Two overlapping plywood doors are locked together by an 8 mm metal pin that the front door pushes into the rear one. Your part receives that pin in the rear door. Without it the pin would soon wear the wood.

From the rear door's face: the locked pin reaches 6.5 deep; withdrawn, its tip is 3.5 in front, level with a lock flange that slides past. The door is 18 thick, and the pin's axis is 22.5 from its edge. Play in the doors can put the pin up to 1.5 off centre.

Somebody trying to force the doors apart puts 200 N sideways on the pin. Yearly need: 600 pieces, for indoor use.

The pin needs a hard-edged hole that spreads its load into the plywood. I turn a flanged bush from C360 brass bar, which cuts freely, doesn't rust and needs no plating.

The bore is 12 mm, so an 8 mm pin still enters when it is 2 mm off centre. It goes right through, so the pin cannot bottom.

The shank is 16.1 mm across and 11 mm long. At 200 N it bears on 16 x 11 = 176 mm² of wood, about 1.1 MPa. The bare pin would bear on 8 x 6.5 = 52 mm², nearly 4 MPa.

It is pressed into a 16 mm hole, helped by a knurl on the shank and a 0.5 mm chamfer as a lead-in. A rim 19 mm across sets the depth and covers the edge of the hole. It is only 1 mm thick, so the withdrawn pin and the lock's flange pass it with 2.5 mm to spare.

The part in CadQuery (millimetres):

```python
"""Strike. Takes the lock's pin; its shank is knurled."""

import cadquery as cq

EASE = 1
GRIP = 0.1  # oversize of fittings that are pressed into wood
STRIKE_D, STRIKE_L, STRIKE_BORE, STRIKE_RIM_D, STRIKE_RIM = 16, 11, 12, 19, 1  # takes the pin 2 off centre

rim = cq.Workplane("XY").circle(STRIKE_RIM_D / 2).extrude(STRIKE_RIM)

strike = (
    cq.Workplane("XY")
    .circle((STRIKE_D + GRIP) / 2)
    .extrude(-STRIKE_L)
    .faces("<Z")
    .edges()
    .chamfer(EASE / 2)
    .union(rim)
    .faces(">Z")
    .workplane()
    .hole(STRIKE_BORE)
)

result = strike
```
